After 8 mm balls have been fed into a ring bearing, the hole they came through must be closed. One plug per bearing, 300 a year.

Datum: centre of the ball circle, x along the hole, z along the bearing's axis. The hole is 10 mm in diameter at z 0 and runs from the fixed ring's bore (radius 30) to its outside (radius 51.98), where it cuts through the raceway. The balls circle at radius 52.5. In the hardened race beside the hole they bear at 45°, with about 0.02 mm of clearance. A 5 mm pin along z, at x 38, comes up from below to hold the plug.

The hole lies away from the main load zones, so the plug need carry nothing. The balls must roll past without catching, and the plug may not project at either end. The bearing is greased.

No ball should ever bear on the plug, because a step between plug and race would be hammered at each pass. Its end therefore carries the raceway's shape with relief: a groove of 4.26 mm radius round the ball circle, 0.26 mm clear of a 4 mm ball radius. Each ball crosses the gap unloaded, while the others on the hard race carry the ring.

As it carries no load, the plug is turned from 42CrMo4 and left soft, and the groove is milled in its end. At 9.98 mm diameter it slides into the hole without rocking.

It runs from x 30.5 to 51.5, short of the ring's surface at both ends, with a 0.5 mm chamfer at the inner end. The 5 mm cross hole at x 38 goes right through. The pin stops the plug from moving or turning, which would swing the groove across the balls' path. Between pin and groove 7.7 mm of metal remains.

The part in build123d (millimetres):

```python
"""Filling plug. Origin: the centre of the ball circle. Its end carries its share of the raceway."""

from build123d import *

EDGE = 0.5  # lead-in chamfer
INNER_PCD = 76
BALL_D = 8
BALL_PCD = 105
RACE_R = 0.52 * BALL_D
PLUG_D, PLUG_FROM, PLUG_TO = 10, 30.5, 51.5
PLUG_RACE_R = RACE_R + 0.1  # the soft plug's groove is relieved, so that no ball bears on it
PIN_D = 5
PLUG_FIT = PLUG_D - 0.02

with BuildPart() as plug:
    with BuildSketch(Plane.YZ.offset(PLUG_FROM)):
        Circle(PLUG_FIT / 2)
    extrude(amount=PLUG_TO - PLUG_FROM)
    chamfer(plug.faces().sort_by(Axis.X)[0].edges(), EDGE)
    Torus(BALL_PCD / 2, PLUG_RACE_R, rotation=(0, 0, 90), mode=Mode.SUBTRACT)
    with Locations((INNER_PCD / 2, 0, 0)):
        Hole(PIN_D / 2)

result = plug.part
```
